- Tilting part of a robot wrist. Datum O: where the bend axis (y) crosses the tool axis (z, toward the tool).
- Bend gearbox turns it: face y 55, 140 mm disc entering 5; nine M10 on 116, 8 mm pin midway between two. Peak 2,500 N m.
- That gearbox's case stands still: 165 across from y 62, screw heads out to 195 from y 75, flange 200 from y 83. Its input turns from y 57 on, with a 42 mm hole.
- Tool gearbox hangs from it: seat z 171, 150 mm pilot 26 deep, eight M8 on 167. Peak 1,500 N m.
- Two mitre gears, 54 across, mesh at O, backs 38 from it.
- Their shafts: along y, bearing 35 x 11 at y 40 to 51, seal 30 x 7 at y 53 to 60; along z, bearing 62 x 17 at z 89 to 106, seal 55 x 8 at z 81 to 89.
- Cap at y -118: 166 spigot, six M6 on 196.
- Carries 180 kg; separate grease spaces.
- 60 a year.

Two round bodies crossing at right angles, both hollow, call for a cored casting. A356 keeps the wrist light, and a sand pattern suits the number.

The drum is 212 mm outside round a 160 mm room. That room is as wide as it is so that the nine M10 can be put in from the cap's side: their 22 mm counterbores reach out to 138. The heads end at y 30, so the gear of the tool axis passes them by 3 mm as it goes in. On 20 mm washers at 40 kN they hold 9 x 40 kN x 0.15 x 58 mm = 3,100 N m.

The barrel has a 140 mm core and about 22 mm of wall. Where the drum's end is faced to clear the bend gearbox, that wall narrows to 8 mm, over some 40 mm of its 500 mm round; the rest carries the load past it. Between the two rooms stays a thick floor, which holds the larger bearing and its seal and parts the grease of gears and gearbox. A 38 mm nose round the other seal does the same toward the bend side. Bearing seats and gearbox pilots are machined, with 3 mm of stock on their faces.

The part in FreeCAD (millimetres):

```python
"""Tilt housing. The origin is O, but z points away from the tool here: the barrel reaches toward -z."""

import math
import FreeCAD as App
import Part
from FreeCAD import Vector

FLANGE_L = 235  # wrist centre to the tool flange
DRAFT_ANGLE = 1.2
DRAFT = math.tan(math.radians(DRAFT_ANGLE))
LEAD = 0.5  # lead-in chamfer of seats, spigots and shaft ends
SEAT_PRESS = 0.01  # seats of locating bearings (N7) are this much under their rings
METRIC = {6: (1, 5, 6.6), 8: (1.25, 6.8, 9), 10: (1.5, 8.5, 11)}  # pitch, core, clear
WASHER_D = 20
DOWEL_L = {6: 12, 8: 20, 10: 20, 12: 28, 16: 40}


def polar(r, angle):
    return r * math.cos(math.radians(angle)), r * math.sin(math.radians(angle))


def circle_of(size, d, count, start=0):
    return size, [polar(d / 2, start + 360 * k / count) for k in range(count)]


def one_of(size, d=0, angle=0):
    return circle_of(size, d, 1, angle)


BEARINGS = {"6202": (15, 35, 11), "6305": (25, 62, 17)}  # bore, d, w
CIRCLIPS = {35: (37, 1.6), 62: (65, 2.15)}  # DIN 472, by its bore: groove, width
THROUGH_SEAL = (20, 30, 7)
SPINDLE_SEAL = (35, 55, 8)
SHIM_T = 2
WRIST_GEAR_BODY, WRIST_GEAR_CARRIER = 165, 140
WRIST_GEAR_OUT_BOLTS, WRIST_GEAR_DOWEL = circle_of(10, 116, 9), one_of(8, 116, 180)
FLANGE_GEAR_SEAT, FLANGE_GEAR_BODY, FLANGE_GEAR_LENGTH = 44, 150, 70
FLANGE_GEAR_CASE_BOLTS = circle_of(8, 167, 8, 22.5)
REGISTER = 5
SMALL_MITRE_BACK = 38  # from the apex
BEND_FACE, DRUM_R, BARREL_R, TILT_ROOM, TILT_FLOOR = 55, 106, 92, 160, 32
CAP_D = 244
CAP_Y = -118
CAP_SPIGOT = 166
CAP_BOLTS = circle_of(6, 196, 6)
DRUM_RING, BARREL_LUG, BARREL_LUG_AT = (114, 30), (30, 26), (96, -55, -147)  # the step behind the cap's flange; the lug for the tool axis's zero mark
FLANGE_T = 20
WAYS = {"+X": Vector(1, 0, 0), "+Y": Vector(0, 1, 0), "-Y": Vector(0, -1, 0), "+Z": Vector(0, 0, 1), "-Z": Vector(0, 0, -1)}


def on(way, x=0, y=0, z=0):
    """A place on a face that looks that way. Its own x is X, or Y on faces that look along X."""
    across = Vector(0, 1, 0) if "X" in way else Vector(1, 0, 0)
    return App.Placement(Vector(x, y, z), App.Rotation(across, WAYS[way].cross(across), WAYS[way], "ZXY"))


def radial(at, r, angle, z=0):
    """A place on a cylinder about that place's z, looking outward."""
    return at * App.Placement(Vector(0, 0, 0), App.Rotation(Vector(0, 0, 1), angle)) * on("+X", r, 0, z)


def up(at, h):
    return at * App.Placement(Vector(0, 0, h), App.Rotation())


def spots(at, points):
    return [at * App.Placement(Vector(x, y, 0), App.Rotation()) for x, y in points]


def outline(x, y, r, inset=0, z=0):
    """A rounded rectangle about the origin, anticlockwise; the inset keeps the centres of its corners."""
    u, v = x / 2 - r, y / 2 - r
    arcs = [Part.makeCircle(r - inset, Vector(cx, cy, z), Vector(0, 0, 1), 90 * k - 90, 90 * k)
            for k, (cx, cy) in enumerate([(u, -v), (u, v), (-u, v), (-u, -v)])]
    edges = []
    for arc, after in zip(arcs, arcs[1:] + arcs[:1]):
        edges += [arc, Part.LineSegment(arc.Vertexes[1].Point, after.Vertexes[0].Point).toShape()]
    return Part.Wire(edges)


def drafted(at, x, y, r, above, edge):
    """A body that is widest at `at` and leans in; edge rounds its end."""
    body = Part.makeLoft([outline(x, y, r), outline(x, y, r, above * DRAFT, above)], True, True)
    body = body.makeFillet(edge, [e for e in body.Edges if e.CenterOfMass.z > above - 0.01])
    body.Placement = at
    return body


def turned(section, at):
    """A round body about the place's z, from corners (r, z) or (r, z, radius)."""
    runs = []
    for before, corner, after in zip(section[-1:] + section[:-1], section, section[1:] + section[:1]):
        c = Vector(corner[0], 0, corner[1])
        if len(corner) == 2:
            runs.append([c])
            continue
        a = (Vector(before[0], 0, before[1]) - c).normalize()
        b = (Vector(after[0], 0, after[1]) - c).normalize()
        half = a.getAngle(b) / 2
        reach = corner[2] / math.tan(half)
        middle = c + (a + b).normalize() * (corner[2] / math.sin(half) - corner[2])
        runs.append([c + a * reach, middle, c + b * reach])
    edges = []
    for run, after in zip(runs, runs[1:] + runs[:1]):
        if len(run) == 3:
            edges.append(Part.Arc(*run).toShape())
        edges.append(Part.LineSegment(run[-1], after[0]).toShape())
    body = Part.Face(Part.Wire(edges)).revolve(Vector(0, 0, 0), Vector(0, 0, 1), 360)
    body.Placement = at
    return body


POINT = 0.3  # a drill's point, in diameters


def bore(at, d, depth, fit=False, island=0):
    """island: a spigot that stays"""
    r, inner = d / 2, island / 2
    mouth = [(r, -LEAD), (r + LEAD, 0)] if fit else [(r, 0)]
    return turned([(inner, -depth), (r, -depth), *mouth, (inner, 0)], at)


def hole(at, d, depth, tap=0, thread=0):
    step = [(d / 2, -thread), (tap / 2, -thread)] if tap else []
    return turned([(0, -depth - POINT * d), (d / 2, -depth), *step, ((tap or d) / 2, 1), (0, 1)], at)


def facing(at, d, stock):
    return bore(up(at, stock), d, stock)


def seat(at, d, depth):
    return bore(at, d, depth, fit=True)


def circlip_groove(at, size):
    """at: the face of the bearing that the circlip holds, looking out of the seat."""
    groove, width = CIRCLIPS[BEARINGS[size][1]]
    return bore(up(at, width), groove, width)


CORD = 2


def sealed_seat(at, d, depth):
    """A pilot bore with the recess for its O-ring, squeezed by a fifth."""
    return [bore(at, d + 2.5 * CORD, 0.8 * CORD), seat(up(at, -0.8 * CORD), d, depth - 0.8 * CORD)]


def tapped(at, pattern, depth):
    size, points = pattern
    pitch, core, _ = METRIC[size]
    return [hole(p, core, depth + 2 * pitch, size, depth) for p in spots(at, points)]


def cleared(at, pattern, depth, sink):
    """Clearance holes under the heads' face, which is sunk or spot-faced from `sink` above."""
    size, points = pattern
    clear = METRIC[size][2]
    return [bore(up(p, sink), WASHER_D + 2, sink) for p in spots(at, points)] + [hole(p, clear, depth + 1) for p in spots(at, points)]


def reamed(at, pattern, depth):
    size, points = pattern
    return [hole(p, size, depth) for p in spots(at, points)]


def dowel_holes(at, pattern):
    """at: the joint's face. The holes lie in the piece under it."""
    return reamed(at, pattern, DOWEL_L[pattern[0]] / 2 + 2)


def gauge_hole(at):
    """There is one on each side of every joint. The axis is at zero when the two-pin mastering gauge goes into both"""
    return reamed(at, one_of(6), 10)


def grease_port(at, depth):
    return hole(at, 9, depth, 10, 11)


ROLL_GRIP = 13
FLANGE_SEAT = on("-Z", z=FLANGE_T + FLANGE_GEAR_SEAT - FLANGE_L)
SPINDLE_BEARING_Z, BARREL_FLOOR, THROUGH_BEARING_Y = 89, 112, SMALL_MITRE_BACK + SHIM_T
SEAL_NOSE, SEAL_NOSE_D = on("+Y", y=BEND_FACE + REGISTER), 38  # its seal shuts the bend side's grease off from the mitre gears
SPINDLE_CLIP_Z, THROUGH_SHOULDER = SPINDLE_BEARING_Z + BEARINGS["6305"][2], THROUGH_BEARING_Y + BEARINGS["6202"][2]
TILT_PORTS = [*[radial(on("-Y"), DRUM_R - 0.5, angle) for angle in (90, 190)], *[radial(on("+Z"), BARREL_R - 0.5, angle, -122) for angle in (45, 180)]]  # mitre gears and reducer
TILT_HEADS = on("-Y", y=BEND_FACE - ROLL_GRIP)  # sunk, so that the spindle's mitre gear passes them
TILT_HOUSING_CUTS = [
    *sealed_seat(on("-Y", y=CAP_Y), CAP_SPIGOT, 8),
    *tapped(on("-Y", y=CAP_Y), CAP_BOLTS, 14),
    *cleared(TILT_HEADS, WRIST_GEAR_OUT_BOLTS, ROLL_GRIP + 5, BEND_FACE - ROLL_GRIP - TILT_FLOOR + 3),
    facing(on("-Y", y=TILT_FLOOR), 60, 3),
    seat(on("-Y", y=TILT_FLOOR), BEARINGS["6202"][1] - SEAT_PRESS, THROUGH_SHOULDER - TILT_FLOOR),
    bore(on("-Y", y=THROUGH_SHOULDER), THROUGH_SEAL[1] - 4, 9),
    circlip_groove(on("-Y", y=THROUGH_BEARING_Y), "6202"),
    facing(on("+Y", y=BEND_FACE + 18), 2 * DRUM_R + 4, 21),
    facing(on("+Y", y=BEND_FACE + REGISTER), WRIST_GEAR_BODY + 3, 18 - REGISTER),
    bore(SEAL_NOSE, WRIST_GEAR_CARRIER, REGISTER, fit=True, island=SEAL_NOSE_D),
    seat(SEAL_NOSE, *THROUGH_SEAL[1:]),
    *dowel_holes(on("+Y", y=BEND_FACE), WRIST_GEAR_DOWEL),
    *sealed_seat(FLANGE_SEAT, FLANGE_GEAR_BODY, FLANGE_GEAR_LENGTH - FLANGE_GEAR_SEAT + 1),
    *tapped(FLANGE_SEAT, FLANGE_GEAR_CASE_BOLTS, FLANGE_GEAR_CASE_BOLTS[0] + 13),
    seat(on("-Z", z=-BARREL_FLOOR), BEARINGS["6305"][1] - SEAT_PRESS, BARREL_FLOOR - SPINDLE_BEARING_Z),
    seat(on("-Z", z=-SPINDLE_BEARING_Z), SPINDLE_SEAL[1], 16),
    circlip_groove(on("-Z", z=-SPINDLE_CLIP_Z), "6305"),
    *[grease_port(at, 28) for at in TILT_PORTS],
    *gauge_hole(on("+X", DRUM_R, BEND_FACE - 10)),
    *gauge_hole(radial(FLANGE_SEAT, 100, 270, -10)),
]


def tilt_housing_form():
    end, ring, back = FLANGE_L - FLANGE_T - FLANGE_GEAR_SEAT, DRUM_RING[0], CAP_Y + DRUM_RING[1]
    drum = turned([(0, CAP_Y), (CAP_D / 2, CAP_Y), (CAP_D / 2, CAP_Y + 12, 5), (ring, CAP_Y + 16, 3), (ring, back, 4), (DRUM_R, back + 4, 3),
                   (DRUM_R, BEND_FACE + 20), (0, BEND_FACE + 20)], on("+Y"))
    barrel = turned([(0, 0), (BARREL_R - 22, 0), (BARREL_R, 50, 60), (BARREL_R, end - 37, 30), (100, end - 21, 15), (100, end), (0, end)], on("-Z"))
    lug = drafted(up(on("+X", *BARREL_LUG_AT), -45), *BARREL_LUG, 5, 45, edge=2)
    return drum.fuse(barrel).fuse(lug).removeSplitter()


def tilt_housing_cores():
    return [turned([(0, CAP_Y - 92), (TILT_ROOM / 2, CAP_Y - 90), (TILT_ROOM / 2, TILT_FLOOR - 2, 8), (0, TILT_FLOOR - 2)], on("+Y")),
            turned([(0, BARREL_FLOOR), (70, BARREL_FLOOR, 8), (70, 230), (0, 232)], on("-Z"))]


housing = tilt_housing_form()
housing = housing.cut(tilt_housing_cores()).removeSplitter()
housing = housing.cut(TILT_HOUSING_CUTS)

result = housing
Part.show(result)
```
